Closes the outer end of a greased bearing hub on a robot's elbow, keeping grease in and dust and splashes out. It carries no load beyond a careless knock.

All heights are from the hub's machined end face, positive outward:
- Hub: cast, 74 mm across at its middle and 72.7 mm at the end face, bored 47 mm, with six M5 threads 11 mm deep on a 60 mm circle.
- The bearing's outer ring ends at −6.5 mm and its inner ring at −3 mm. The cap must touch neither.
- The fixed shaft ends in a 32 mm washer and an M8 socket screw, whose head reaches +9 mm. The hub swings round them, so nothing may rub.
- It comes off for resetting the bearings, with a hexagon key.
- 300 needed each year.

The screw head stands 9 mm out of the hub, so a flat lid won't do. The cap is a small hat, turned from 6061 bar: nearly unloaded, light, and soon made on a lathe.

The inside is 40 mm wide and 11 mm high. That leaves 4 mm round the washer and 2 mm over the screw. Walls of 4 mm stand up to knocks. The top is 15 mm above the hub.

A spigot of 46.96 mm centres the cap in the bore. It is only 2 mm long, so it ends 1 mm short of the inner ring and well clear of the outer one, and the flange always seats on the hub.

The flange is 72 mm across and 4 mm thick, just inside the hub's edge. The hat is 48 mm outside, which leaves 1.75 mm between it and the 8.5 mm heads of the M5 screws. The six holes are 5.5 mm. Paint covers the outside.

CAD program (CadQuery, mm):

```python
"""Crank cap."""

import cadquery as cq

PLAY = 0.04  # off the diameter of a spigot
CLEAR = {3: 3.4, 4: 4.5, 5: 5.5, 6: 6.6, 8: 9, 10: 11, 12: 14}
TAPER_BEARING = (25, 47, 15)  # 32005
CRANK_HUB_D = 74
CRANK_CAP_PCD = 60
CRANK_CAP_HIGH = 15

# flange
crank_cap = cq.Workplane("XY").circle((CRANK_HUB_D - 2) / 2).extrude(4).edges(">Z").chamfer(0.5)

# boss
crank_cap = (
    crank_cap.faces(">Z").workplane(origin=(0, 0, 0))
    .circle(48 / 2).extrude(CRANK_CAP_HIGH - 4)
    .edges(">Z").chamfer(2)
)

# spigot
crank_cap = (
    crank_cap.faces("<Z").workplane(origin=(0, 0, 0))
    .circle((TAPER_BEARING[1] - PLAY) / 2).extrude(2)
    .edges("<Z").chamfer(0.5)
)

# bore, leaving a 4 mm end wall
crank_cap = (
    crank_cap.faces("<Z").workplane(origin=(0, 0, 0))
    .circle(40 / 2).cutBlind(-(CRANK_CAP_HIGH - 4 + 2))
)

# screw holes
crank_cap = (
    crank_cap.copyWorkplane(cq.Workplane("XY"))
    .polarArray(CRANK_CAP_PCD / 2, 0, 360, 6)
    .circle(CLEAR[5] / 2).cutBlind(4)
)

result = crank_cap
```
